- Job: lead cables up through the oil-filled hollow gear at the foot of a robot arm, and keep the oil out.
- Datum: underside of the fixed casting's ceiling, heights upward. The ceiling has a Ø110.00 bore, 32.6 mm long, reached from below.
- A hollow gear, bore Ø114, surrounds the part from 35 to about 197 mm. From 121 mm up, its shaft spins.
- A shaft seal for Ø110, held in the turning column, rubs on it from 222 to 234 mm. It is already in place when this part goes in.
- Inside run a Ø66 conduit and two loose cables, the thicker one 13 mm. They twist by ±185°.
- Below the ceiling there is free room.
- Load: the pull of the cables only.
- Needed: 150 a year.

A tube in mild steel is strong enough, since it carries only cable pull. What matters is the fit at one end and a round, smooth and hard surface at the other.

The lower 32 mm is turned to Ø110.09, for a press fit in the Ø110.00 bore that also closes the oil room. A 6 mm collar of Ø114 stops against the ceiling. Above the fit the tube drops to Ø109.9, which leaves 2 mm all round to the spinning shaft and gives the seal its running surface. Plain turned mild steel won't do there: turning leaves a fine spiral that carries oil past the lip, and the steel is far softer than the 45 HRC that shaft seals ask for. So the outside is turned to Ø109.8 from 215 to 240 mm and hard-chromed from 215 mm to the top, 0.05 mm thick when finished. Up to 240 mm the chrome is plunge-ground to Ø109.9 and Ra 0.2 to 0.8. Above that it is polished, so that no step meets the lip.

The tube is 254 mm long overall, so it ends 14 mm above the seal. Its top edge is tapered, because it enters the seal lip from below during pressing. A taper that ends at Ø107.6 is 3.1 mm wider than the Ø104.5 that a seal for Ø110 asks for, so its edge can catch the lip. This one therefore narrows from Ø109.9 at 240 mm to Ø104.5 at the top. The flare inside opens to only Ø102 there, since Ø105 would leave no rim. That gives a 1.25 mm rim, and both its edges are rounded to 0.5 mm, for the lip and for the cables.

The bore is 100 mm, which takes the 66 mm conduit with the 13 mm cable beside it. That leaves a 5 mm wall. Both mouths are flared so that twisting cables don't rub on an edge.

CAD program (FreeCAD, mm):

```python
"""Cable tube. z = 0 is the underside of its collar, 6 mm below the underside of the ceiling; z runs upward."""

import FreeCAD as App
import Part
from FreeCAD import Vector

TUBE_D = 110
TUBE_BORE = 100


def turned(profile):
    """A solid of revolution about the z axis, from (radius, height) corners."""
    outline = Part.makePolygon([Vector(r, 0, z) for r, z in profile + profile[:1]])
    return Part.Face(outline).revolve(Vector(0, 0, 0), Vector(0, 0, 1), 360)


def shaft(d, start, end, edge=0.5):
    return [(d / 2 - edge, start), (d / 2, start + edge), (d / 2, end - edge), (d / 2 - edge, end)]


outside = [
    *shaft(TUBE_D + 4, 0, 6),
    (TUBE_D / 2 + 0.045, 6),
    (TUBE_D / 2 + 0.045, 38),
    (TUBE_D / 2 - 0.05, 40),
    (TUBE_D / 2 - 0.05, 246),
    (TUBE_D / 2 - 2.75, 254),
]  # hard chrome outside from z = 221 up, plunge-ground to z = 246 for the shaft seal
inside = [(TUBE_BORE / 2 + 4, 0), (TUBE_BORE / 2, 7), (TUBE_BORE / 2, 249), (TUBE_BORE / 2 + 1, 254)]

part = turned(outside + inside[::-1])
rim = [e for e in part.Edges if e.BoundBox.ZMin > 254 - 0.1]
part = part.makeFillet(0.5, rim)  # the rim that enters the seal lip

result = part
Part.show(result)
```
